A portable transformer of up to 6 kg is lifted by one handle in the middle of its flat steel roof, with three fingers hooked under it; allowing for jerks, the handle must bear 210 N upward. Two M4 screws come up through the roof on 76 mm centres along the length, and their ends stand 9.4 mm above the roof's surface. Along that line a rating plate begins 63.5 mm from the middle on one side, the shelf leaves 47 mm above the roof, and 3,000 handles are needed a year for indoor use.

Lifting makes this a beam loaded between two screws. I die-cast it in zinc, because one shot gives the bowed grip, the feet and the metal for the threads, and then plate it.

The grip is about 16 mm wide and 4.5 mm thick at mid-span. Its moment is 210 x 76 / 4 = 3,990 N mm; on a section modulus of about 35 mm³ that gives 114 MPa, about half the alloy's yield.

The opening is 68 mm long and 21 mm high, enough for three fingers. Its lower edges are rounded by 2 mm where they press on the hand.

Each foot is tapped M4 to 10.5 mm, deeper than the screw reaches, over a 13 mm hole. The tips run on past the feet to 108 mm overall, inside the free length. A tapered core 9 mm deep beside each screw hole avoids a heavy lump, and the sides have 3 degrees of draft to leave the die.

CAD program (CadQuery, mm):

```python
"""Handle."""

import cadquery as cq

SIDES = (-1, 1)
M4_CORE = 3.3
HANDLE_L, HANDLE_W, HANDLE_H, HANDLE_T = 108, 16, 25.5, 4.5
HANDLE_TIP_W, HANDLE_LIP, HANDLE_BOW, HANDLE_CROWN = 10, 3.5, 88, 30
HANDLE_FOOT, HANDLE_DRAFT = (34, 47), 3
HANDLE_CENTRES, HANDLE_TAP, HANDLE_DRILL = 76, 10.5, 13  # the M4 holes


def under_handle():
    """The room under the handle's bow and tips."""
    inner, outer = HANDLE_FOOT
    haunch = (inner - 3, 15)
    half = [(inner, 0), (outer, 0), (HANDLE_L / 2 - 3, HANDLE_LIP), (HANDLE_L, HANDLE_LIP), (HANDLE_L, -40)]
    room = (
        cq.Workplane("XZ", origin=(0, 50, 0))
        .moveTo(-haunch[0], haunch[1])
        .threePointArc((0, HANDLE_H - HANDLE_T), haunch)
        .polyline(half + [(-x, z) for x, z in reversed(half)], includeCurrent=True)
        .close()
        .extrude(100)
        .edges("|Y")
        .edges(">Z")
        .fillet(15)
    )
    cone = cq.Solid.makeCone(3, 2.5, 9)
    cores = cq.Workplane("XY").rarray(2 * outer - 3, 1, 2, 1).eachpoint(lambda loc: cone.moved(loc))
    return room.union(cores)  # cores out the tips


tapped = True

x, y = HANDLE_L / 2 + 1, HANDLE_TIP_W / 2 + 1
plan = cq.Sketch()
for s in SIDES:
    plan = plan.arc((-x, s * y), (0, s * HANDLE_W / 2), (x, s * y))
    plan = plan.segment((s * x, -y), (s * x, y))
plan = plan.assemble().vertices().fillet(5)

back = (
    cq.Workplane("XY", origin=(0, 0, HANDLE_H - HANDLE_BOW))
    .moveTo(HANDLE_CROWN - HANDLE_BOW, -HANDLE_CROWN)
    .threePointArc((-HANDLE_BOW, 0), (HANDLE_CROWN - HANDLE_BOW, HANDLE_CROWN))
    .close()
    .revolve(180, (0, 0), (0, 1))
)

handle = (
    cq.Workplane("XY", origin=(0, 0, HANDLE_H + 1))
    .placeSketch(plan)
    .extrude(-HANDLE_H - 2, taper=HANDLE_DRAFT)
    .intersect(back)
    .faces(">Z")
    .edges()
    .fillet(1.2)
    .cut(under_handle())
)


def on_arch(edge):
    """The long edges of the bow's underside and the feet's inner flanks."""
    box = edge.BoundingBox()
    return max(-box.xmin, box.xmax) < HANDLE_FOOT[0] + 1 and abs(edge.Center().y) > 3


handle = handle.edges().filter(on_arch).fillet(2)

if tapped:
    holes = cq.Workplane("XY").rarray(HANDLE_CENTRES, 1, 2, 1)
    handle = handle.cut(holes.circle(2).extrude(HANDLE_TAP))
    holes = cq.Workplane("XY").rarray(HANDLE_CENTRES, 1, 2, 1)
    handle = handle.cut(holes.circle(M4_CORE / 2).extrude(HANDLE_DRILL))

result = handle
```
